For the last joint of a pneumatic training glove we need an air bellows that follows the fingertip's curve. At rest it should not press on the nail; under pressure it lengthens and bends the joint.

The holder behind it and the cap in front have faces 30° apart, and the axis between them is an arc 18 long with a radius of 34.4, centred on the finger's side. The cloth follows 9.5 below the axis. Each face carries a barb, shank 11 and ridge 11.4, in a groove 13 across and 2.5 deep. No glue; the air is at -55 to +120 kPa.

Thrust should be about 16 N at 100 kPa, and the folds should open to nearly twice their pitch. We need 150,000 a year.

Bending a straight bellows through 30° would leave it springing against the fingertip, so this one is moulded to the curve. Six folds share the 18 mm arc, about 3 mm each on the axis.

The flanks stay flat and fan out, with a thin wedge in every crest and root. On the finger's side they come as close as 1.2 mm, so the fold radius is 0.55 at the middle of the wall; two of them need 1.1. The first and last flanks lie along the faces of holder and cap.

Crests of 17 and roots of 11.8 give about 160 mm², hence the 16 N, and clear the cloth by 1 mm. The wall is 0.6. The necks are 13.08 outside and 10.6 inside, and are squeezed in the grooves.

It is injection-moulded in TPE and parted in the plane of the curve. The curved core can't simply be drawn, so air lifts the soft part off it.

The model, in FreeCAD:

```python
"""Tip bellows. Z starts forward along the axis, from 0.25 inside the holder's face; the finger lies toward -Y."""

import math
import FreeCAD as App
import Part
from FreeCAD import Vector

CREST_D, FOLD, TIP_FOLDS = 17, 2.5, 6
BELLOWS_BORE, SKIN = 10.6, 0.6  # the bore stretches by 49% as it is stripped off its core
ROOT_D, FOLD_R, TIP_FOLD_R = BELLOWS_BORE + 2 * SKIN, FOLD / 4, 0.55
NECK_D, NECK_L, LEAD_IN = 13.08, 1.85, 0.3  # the thick neck at each end of a bellows, beyond its last root
BRACKET_L = 6
LAND = 5.5  # the holder's length BRACKET_L, less the 0.25 by which a bellows' end root lies inside each face
TIP_L = 18
TIP_BEND = 30
TIP_R = TIP_L / math.radians(TIP_BEND)


def sin(a):
    return math.sin(math.radians(a))


def cos(a):
    return math.cos(math.radians(a))


def pos(y, z):
    return App.Placement(Vector(0, y, z), App.Rotation())


def rot(angle):
    return App.Placement(Vector(0, 0, 0), App.Rotation(Vector(1, 0, 0), angle))


def turned(profile):
    """A solid about Z through (radius, z), closed along the axis."""
    points = [Vector(r, 0, z) for r, z in [*profile, (0, profile[-1][1]), (0, profile[0][1]), profile[0]]]
    return Part.Face(Part.makePolygon(points)).revolve(Vector(0, 0, 0), Vector(0, 0, 1), 360)


def flank(r, out):
    """Arc, line and arc (radius, along) from a root up to a crest, on the face that lies so far out from the middle of the wall."""
    low, high = (ROOT_D - SKIN) / 2 + r, (CREST_D - SKIN) / 2 - r
    arc = lambda x, z, size, *angles: [Vector(x + size * cos(a), 0, z + size * sin(a)) for a in angles]
    root, crest = arc(low, -r, r - out, 180, 135, 90), arc(high, r, r + out, -90, -45, 0)
    return [root, [root[-1], crest[0]], crest]


def revolved(runs):
    """The surface that the runs sweep about Z."""
    edges = [Part.Arc(*run).toShape() if len(run) == 3 else Part.makeLine(*run) for run in runs]
    return Part.Wire(edges).revolve(Vector(0, 0, 0), Vector(0, 0, 1), 360)


def along_tip(share):
    """The place of a flank of the tip bellows, which is moulded to the curve of the fingertip; the first and the last lie along the faces of bracket and cap."""
    face = (BRACKET_L - LAND) / 2
    return pos(-TIP_R, face) * rot(TIP_BEND * share) * pos(TIP_R, (FOLD_R - face) * (1 - 2 * share))


TIP_END = along_tip(1) * pos(0, FOLD_R)


def tip_folds(out):
    """The outside or inside of the tip bellows: flat flanks that fan out, with a wedge in each crest and root."""
    runs = flank(TIP_FOLD_R, out)
    rise = revolved(runs)
    root, crest = (Part.Wire(Part.makeCircle(r)) for r in (runs[0][0].x, runs[-1][-1].x))
    places = [along_tip(k / (2 * TIP_FOLDS - 1)) for k in range(2 * TIP_FOLDS)]
    rings = [pos(0, -NECK_L), *[place * pos(0, z) for place in places for z in (-TIP_FOLD_R, TIP_FOLD_R)], TIP_END * pos(0, NECK_L)]

    # the two ends, the wedges and the flanks, sewn into one closed skin
    faces = [Part.Face(root.transformed(at.toMatrix())) for at in (rings[0], rings[-1])]
    for k in range(len(places) + 1):
        ring = crest if k % 2 else root
        wires = [ring.transformed(at.toMatrix()) for at in rings[2 * k:2 * k + 2]]
        faces += Part.makeLoft(wires, False, True).Faces
    for k, place in enumerate(places):
        faces += rise.transformed((place * rot(180 * (k % 2))).toMatrix()).Faces
    skin = Part.makeCompound(faces)
    skin.sewShape()
    return Part.makeSolid(skin)


outside = tip_folds(SKIN / 2)
inside = tip_folds(-SKIN / 2)
end = TIP_END

neck = turned([(NECK_D / 2 - LEAD_IN, -NECK_L), (NECK_D / 2, LEAD_IN - NECK_L), (NECK_D / 2, FOLD_R)])
far_neck = neck.transformed((end * rot(180)).toMatrix())
part = outside.multiFuse([neck, far_neck]).removeSplitter()

result = part.cut(inside)
Part.show(result)
```
